A spraying drone stands on four 18 mm tube legs that splay outward by 20 degrees, and this piece joins the top of one leg to the underside of a level 3 mm plate. The datum is the point where the leg's axis meets that underside: the tube's end lies 21 mm down the axis, an M3 cross bolt, level and square to the splay, passes at 37 mm, and M4 x 10 screws come down through the plate in a 13 mm square centred 1.5 mm outboard. In a hard landing the foot, 166 mm outboard, pushes up with 283 N; spray and rinsing water reach it, and the yearly need is 800.

The body is round about the leg, so I turn it from 6061-T6 and then mill one face at 20 degrees to lie flat under the plate.

- **Head:** 30 mm across, which makes the slanted face 32 mm long in the direction of the splay. In a landing it bears on its outboard edge, 16 mm from the datum: 283 N × 150 mm = 42 N·m. That pulls about 0.9 kN on each inboard screw, or 100 MPa in an M4.
- **Threads:** M4, 9.5 mm deep, square to the face. The leg's body moves outboard with depth, so the 1.5 mm offset keeps the threads central in it.
- **Barrel:** 24 mm outside, ending 50 mm down the axis. The 18.2 mm bore is 29 mm deep, with a lead-in and a 2.9 mm wall.
- **Bolt hole:** 3.2 mm, across the barrel.

The model, in CadQuery:

```python
"""Leg socket."""

import math
import cadquery as cq


def sin(degrees):
    return math.sin(math.radians(degrees))


def cos(degrees):
    return math.cos(math.radians(degrees))


def corners(x, y, x0=0, y0=0):
    return [(x0 - x, y0 - y), (x0 + x, y0 - y), (x0 + x, y0 + y), (x0 - x, y0 + y)]


GEAR_D = 18
BOND, LEAD_IN = 0.2, 0.5  # play of a drawn tube in its socket, and the chamfer at a socket's mouth
BOLT_FIT = 3.2
SPLAY = 20
SOCKET_D, SOCKET_HEAD, SOCKET_BARREL_D, SOCKET_L, SOCKET_SEAT, SOCKET_BOLT = 30, 18, 24, 50, 21, 37
SOCKET_HOLES, SOCKET_THREAD = corners(6.5, 6.5, 1.5), 9.5

SOCKET_FACE = cq.Plane(origin=(0, 0, 0), xDir=(cos(SPLAY), 0, -sin(SPLAY)), normal=(sin(SPLAY), 0, cos(SPLAY)))

head, barrel, bore = SOCKET_D / 2, SOCKET_BARREL_D / 2, (GEAR_D + BOND) / 2

# The turned body, with its bore and the lead-in at the mouth
body = (
    cq.Workplane("XZ")
    .polyline([
        (0, 6),
        (head, 6),
        (head, -SOCKET_HEAD),
        (barrel, -SOCKET_HEAD - head + barrel),
        (barrel, -SOCKET_L + 0.5),
        (barrel - 0.5, -SOCKET_L),
        (bore + LEAD_IN, -SOCKET_L),
        (bore, -SOCKET_L + LEAD_IN),
        (bore, -SOCKET_SEAT),
        (0, -SOCKET_SEAT),
    ])
    .close()
    .revolve(360, (0, 0, 0), (0, 1, 0))
)

above_face = cq.Workplane(SOCKET_FACE).rect(3 * SOCKET_D, 3 * SOCKET_D).extrude(SOCKET_D)
bolt = cq.Workplane("XZ").center(0, -SOCKET_BOLT).circle(BOLT_FIT / 2).extrude(head, both=True)
threads = cq.Workplane(SOCKET_FACE).pushPoints(SOCKET_HOLES).circle(4 / 2).extrude(-SOCKET_THREAD)

result = body.cut(above_face).cut(bolt).cut(threads)
```
